- Carries the end of a latch's link on a folding arm, and gives the latch's spring plunger something to lock into.
- Arm's lug: 16 mm thick, with a 5 mm H7 hole that has 0.5 mm lead-ins. A slot in its middle holds the link's eye, 6.5 mm wide with a 5.2 mm bore.
- The shutting lever sweeps over both ends of the pin, with 3.5 mm of room above the lug and 0.2 mm below it.
- Plunger: a 3 mm pin that comes in from the side, its tip 1 mm above the lug. It must lift by itself, then drop in with 0.5 mm of room all round.
- Load: an estimated 3.7 kN across the eye.
- 600 a year, used outdoors.

Two jobs meet here: a shank in double shear, and a head that works as a cam. Across the shank the load gives 3,700 / (2 × 19.8) = 93 MPa. The plunger rubs the head at every closing, so I turn the pin from 420 stainless and harden it.

The shank is ground to 5.02 mm and pressed in from above down to its head. It is 15.8 mm long, so it ends inside the lug and can't foul the lever below. The hole's lead-in clears the 0.5 mm radius under the head.

The head is 10 mm wide and 3.2 mm high. Above a 1 mm rim it narrows as a cone of about 40°, which lifts the plunger as the lever comes over. A 4 mm hole in the top, 2.5 mm deep, then catches it.

The part in build123d (millimetres):

```python
"""Ear pin. Pressed in from above down to its head. As the lever shuts, the plunger rides up the head's cone and drops into its hole."""

from math import radians, tan
from build123d import *

RIB_HALF = 8
EAR_PIN_D, EAR_HEAD_D, EAR_HEAD_TOP_D, EAR_HEAD_RIM, EAR_HEAD = 5.02, 10, 4.8, 1, 3.2
LOCK_HOLE_D = 4
LOCK_HOLE_DEPTH = 2.5
LEAD_IN = 0.5


def outline(corners):
    """A sketch through corners (x, y) or (x, y, radius)."""
    points = [tuple(c[:2]) for c in corners]
    clockwise = sum(a[0] * b[1] - b[0] * a[1] for a, b in zip(points, points[1:] + points[:1])) < 0
    with BuildSketch(mode=Mode.PRIVATE) as shape:
        Polygon(*(points[::-1] if clockwise else points), align=None)
        for x, y, *radius in corners:
            if radius and radius[0]:
                fillet(shape.vertices().sort_by_distance((x, y, 0))[0], radius[0])
    return shape.sketch


def drilled(d, depth):
    """A blind drilled hole along -z with its 118 degree point."""
    with BuildPart(mode=Mode.PRIVATE) as hole:
        revolve(Plane.XZ * outline([(0, 0), (d / 2, 0), (d / 2, -depth), (0, -depth - d / 2 / tan(radians(59)))]), Axis.Z)
    return hole.part


def turned_piece(profile):
    """A piece turned about z from its (radius, z) profile."""
    with BuildPart(mode=Mode.PRIVATE) as part:
        revolve(Plane.XZ * outline([(0, profile[0][1]), *profile, (0, profile[-1][1])]), Axis.Z)
    return part.part


EAR_PIN_LENGTH = 2 * RIB_HALF - 0.2
EAR_PIN_PROFILE = [(EAR_PIN_D / 2 - LEAD_IN, -EAR_PIN_LENGTH), (EAR_PIN_D / 2, LEAD_IN - EAR_PIN_LENGTH), (EAR_PIN_D / 2, 0, LEAD_IN),
                   (EAR_HEAD_D / 2, 0), (EAR_HEAD_D / 2, EAR_HEAD_RIM), (EAR_HEAD_TOP_D / 2, EAR_HEAD)]

with BuildPart() as part:
    add(turned_piece(EAR_PIN_PROFILE))
    with Locations((0, 0, EAR_HEAD)):
        add(drilled(LOCK_HOLE_D, LOCK_HOLE_DEPTH), mode=Mode.SUBTRACT)

result = part.part
```
